Position switches on a gripper's 20 mm cylinder are tripped by a ring magnet, 19.5 x 15 x 4 mm and magnetised along its axis, which this piece carries behind the piston. From its flat end, which closes the O-ring gland in the piston's face (14 mm across at its mouth), a 0.8 mm wire clip of 10.6 mm outside diameter on the 9.96 mm rod is centred 5.25 mm away, and the cushion that stops the stroke, 14.9 mm outside and 11 mm inside, meets the piece at 5.85 mm. The piston stands 0.15 mm off the flat end. Thrust reaches 165 N at 7 bar, and 4,000 pieces are needed a year.

The material must not short-circuit the magnet, which rules out plain steel. Brass C360 is non-magnetic and turns fast.

The magnet slides onto a 14.9 mm spigot, 4.1 mm long. With at least 0.1 mm of play both ways the ring is trapped but never clamped, and the thrust goes through the brass. The spigot's flat end covers the 14 mm mouth of the O-ring gland.

Behind the magnet a 19.8 mm flange, 1.25 mm thick, keeps it in place. A 16 mm neck of 0.5 mm meets the cushion, so the flange stays off it.

The clip's recess is 12 mm across with a 30° conical floor. At 165 N the cone pushes the wire inward with 95 N and locks it in its groove. The recess is only 1 mm deep, which keeps the whole piece to 5.85 mm.

The part in build123d (millimetres):

```python
"""Magnet holder. Its spigot closes the piston's gland at z = 0."""

from math import radians, tan
from build123d import *

EDGE = 0.3                      # broken edges and small lead-ins
SHAFT = 10
PISTON_D = 19.8
PISTON_NECK = 16
STACK_L, PISTON_L = 14, 8
STACK_GAP = 0.15                                            # closed to let the last clip in; the O-ring then springs both halves onto their clips
HOLDER_L, HOLDER_NECK_L = STACK_L - PISTON_L - STACK_GAP, 0.5
MAGNET_BORE = 15
MAGNET_L = 4
MAGNET_PLAY = 0.1
SPIGOT_D, SPIGOT_L, SPIGOT_EDGE = MAGNET_BORE - MAGNET_PLAY, MAGNET_L + MAGNET_PLAY, 0.15
CLIP_RECESS, CLIP_RECESS_L, CLIP_CONE = 12, 1, 30           # the floor is a cone: the thrust presses the wire into its groove
CLIP_RIM_L = CLIP_RECESS_L - (CLIP_RECESS - SHAFT) / 2 * tan(radians(CLIP_CONE))
UP = (Align.CENTER, Align.CENTER, Align.MIN)
DOWN = (Align.CENTER, Align.CENTER, Align.MAX)


def ring_of(outline):
    """Revolves a closed (radius, z) outline about Z."""
    with BuildPart() as ring:
        with BuildSketch(Plane.XZ):
            Polygon(*outline, align=None)
        revolve(axis=Axis.Z)
    return ring.part


def rims(part, d, z):
    """The round edges of that diameter at that height."""
    return [e for e in part.edges().filter_by(GeomType.CIRCLE) if abs(2 * e.radius - d) < 1e-3 and abs(e.arc_center.Z - z) < 1e-3]


def clip_recess():
    """The room round a piston clip, below z = 0."""
    r = CLIP_RECESS / 2
    return ring_of([(0, 0), (r + EDGE, 0), (r, -EDGE), (r, -CLIP_RIM_L), (SHAFT / 2, -CLIP_RECESS_L), (0, -CLIP_RECESS_L)])


with BuildPart() as holder:
    Cylinder(SPIGOT_D / 2, SPIGOT_L, align=UP)
    with Locations((0, 0, SPIGOT_L)):
        Cylinder(PISTON_D / 2, HOLDER_L - HOLDER_NECK_L - SPIGOT_L, align=UP)
    with Locations((0, 0, HOLDER_L)):
        Cylinder(PISTON_NECK / 2, HOLDER_NECK_L, align=DOWN)
        add(clip_recess(), mode=Mode.SUBTRACT)
    Hole(SHAFT / 2)
    chamfer(rims(holder, PISTON_D, HOLDER_L - HOLDER_NECK_L), EDGE)
    chamfer(rims(holder, SPIGOT_D, 0), SPIGOT_EDGE)

result = holder.part
```
